Inside a microscope's sloping arm, the image beam crosses open space where stray light and dust could reach it, and a shield must close that gap. Distances run along the beam from the mirror that turns it upwards. The lower optics block has a 21 mm port whose floor lies at 26 mm. The upper lens barrel begins at 119 mm with a bore of 20.1 mm, and its lens starts at 126.8 mm but may be moved 2 mm towards the mirror when focused. At least 16 mm must stay clear for light. The barrel comes off with the viewing head and may sit slightly out of line with the block. There is no load beyond the shield's own weight; 1,000 a year.

Nothing here carries load, so the cheapest sound answer is a length of drawn tube, 20 mm outside and 18 mm inside, sawn off and anodised black. It leaves 1 mm of margin round the light.

I fix it at one end only. The upper end is cemented 5.5 mm deep in the lens barrel and stops at 124.5 mm. The lens can then move its full 2 mm and still has 0.3 mm to spare.

The lower end stands free in the port, with 0.5 mm all round, and ends 1 mm above the floor. The tube must be held in line with the barrel while the cement sets, to within 0.2 mm at its lower end. Left to itself, the 0.1 mm of play over 5.5 mm would let that end lean 0.1 / 5.5 x 95 = 1.7 mm, and it would foul the port. Set true, it can't push the head out of line, and it draws out with the head without any fastening. Those two ends make the length 97.5 mm. The overlap in the port closes the light path, though it isn't a seal.

CAD program (build123d, mm):

```python
"""Arm tube. z runs up the beam; z = 0 is the arm's end, 260 mm from the mirror."""

from build123d import *

CUT = Mode.SUBTRACT
UP = Rot(0, 0, 0)
LIGHT_TUBE = 20
ARM_TUBE = (-233, -135.5)


def rounds(*steps, at=UP, mode=Mode.ADD):
    """Cylinders (d, z0, z1) on the z axis of a place."""
    for d, z0, z1 in steps:
        with Locations(at * Pos(0, 0, (z0 + z1) / 2)):
            Cylinder(d / 2, abs(z1 - z0), mode=mode)


def make_light_tube(z0, z1):  # its free end stands in a port of the optics block
    with BuildPart() as tube:
        rounds((LIGHT_TUBE, z0, z1))
        rounds((LIGHT_TUBE - 2, z0, z1), mode=CUT)
    return tube.part


result = make_light_tube(*ARM_TUBE)
```
